Needed: two a year of a piece that keeps sand and drips out of the seam in a robot's clear electronics cover.

- The cover's two flat halves meet at x = 0 with a 0.4 mm gap. The left one stays put while the right one is lifted off.
- The piece sits under the cover, inside an opening 68 mm wide and 266 mm long, centred on the datum. Beyond the opening, metal lies under the seam.
- Eight rubber grommets straddle the seam at y = ±26.5, ±40.5, ±93.5 and ±107.5. Their lower lips are 14 mm across and 2 mm deep.
- With the right half off, the grommets must slide out to the right.
- The boards below should stay visible. It carries no load.

The piece has to bridge the seam without trapping the grommets. I rout it from 1 mm clear polycarbonate, as a laser would char and yellow the edges, and glue it under the left half; the right half simply rests on it.

It is 24 mm wide, so it laps each half by about 12 mm. Its length of 265 mm leaves 0.5 mm at each end of the opening.

The grommets stand in pairs 14 mm apart, so one notch serves two of them. Each of the four notches is 28.4 mm long with 7 mm corner radii, which follows the pair's lips with 0.2 mm to spare. All notches open to the right, the way the grommets leave. A 4.8 mm spine remains on the left and keeps the strip in one piece for gluing.

The model, in build123d:

```python
"""Seam strip. Glued under the left half of the lid; the right half lies on it. A pair of grommets fills each notch."""

from build123d import *

LID_PORT_Y = 7
GROMMET_D = 14
STRIP, STRIP_T, STRIP_PLAY = (24, 265), 1, 0.4  # laps the lid's seam from below
DRIVER_PITCH = 67

with BuildPart() as strip:
    with BuildSketch():
        RectangleRounded(*STRIP, 2)
        with Locations(((STRIP[0] - GROMMET_D - STRIP_PLAY) / 2 + GROMMET_D / 2, 0)), GridLocations(0, DRIVER_PITCH, 1, 4):
            RectangleRounded(STRIP[0] + GROMMET_D, 2 * LID_PORT_Y + GROMMET_D + STRIP_PLAY, GROMMET_D / 2, mode=Mode.SUBTRACT)
    extrude(amount=STRIP_T)

result = strip.part
```
